Where a flat lead leaves a servo's metal case, dust must stay out and the lead must not chafe or bend sharply. The lead has three cores of 1.5 mm side by side, and passes centrally through a notch 6.6 mm wide and 3.6 mm high in an end wall 1 mm thick, bowed to a 40 mm radius; the notch is open below until a flat cover closes it. The lead is bonded in the part before the two are fitted. Inside the wall, the cover's lip leaves a gap 8.4 mm wide. Expect grease, air from -20 to +60 °C, a case at up to 85 °C, and 5,000 pieces a year.

The seal in the notch comes from squeeze. The part that sits in the notch is moulded 7.0 by 4.0 mm, 0.2 mm too large on every side. Its walls are 1.25 mm thick round a 4.5 by 1.5 mm slot, so closing the cover compresses them by about a sixth, onto the lead. That does not close the furrows between the round cores, which are 0.75 mm deep: the adhesive that bonds the lead in the slot must fill them, all round, or dust gets in along the lead.

The groove is 1.2 mm long for a 1 mm wall, because the bow adds 0.14 mm across the width of the notch. An inner flange 8.0 mm wide overlaps the notch by 0.7 mm a side and passes the gap in the lip. It has no rim below, where it stands on the cover.

Outside, a nose 2.5 mm long tapers by 12 degrees a side, so the lead bends over rubber and not over the edge of the metal. Nitrile rubber stands the grease and the heat. It is moulded over a core that forms the slot.

The part in build123d (millimetres):

```python
"""Grommet. Along x, with the outer face of the end wall at x = 0 and the nose to -x; the flange stands on the bottom cover."""

from build123d import *

NOTCH_WIDTH, NOTCH_HEIGHT = 6.6, 3.6  # for the grommet
CORE_D = 1.5
GROMMET_GROOVE, GROMMET_FLANGE, GROMMET_RIM, GROMMET_NOSE = 1.2, 0.8, 0.7, 2.5
GROMMET_BORE, GROMMET_SQUEEZE = (3 * CORE_D, CORE_D), 0.2  # the notch squeezes its walls by a sixth, onto the lead

with BuildPart() as grommet:
    with BuildSketch(Plane.YZ):
        Rectangle(NOTCH_WIDTH + 2 * GROMMET_SQUEEZE, NOTCH_HEIGHT + 2 * GROMMET_SQUEEZE)
    extrude(amount=GROMMET_GROOVE)
    with BuildSketch(Plane.YZ.offset(GROMMET_GROOVE)):
        with Locations((0, (GROMMET_RIM - GROMMET_SQUEEZE) / 2)):
            Rectangle(NOTCH_WIDTH + 2 * GROMMET_RIM, NOTCH_HEIGHT + GROMMET_RIM + GROMMET_SQUEEZE)
    extrude(amount=GROMMET_FLANGE)
    with BuildSketch(Plane.YZ):
        RectangleRounded(NOTCH_WIDTH + 2 * GROMMET_RIM, NOTCH_HEIGHT + 2 * GROMMET_RIM, 1.5)
    extrude(amount=-GROMMET_NOSE, taper=12)
    with BuildSketch(Plane.YZ):
        SlotOverall(*GROMMET_BORE)
    extrude(amount=GROMMET_NOSE, both=True, mode=Mode.SUBTRACT)

result = grommet.part
```
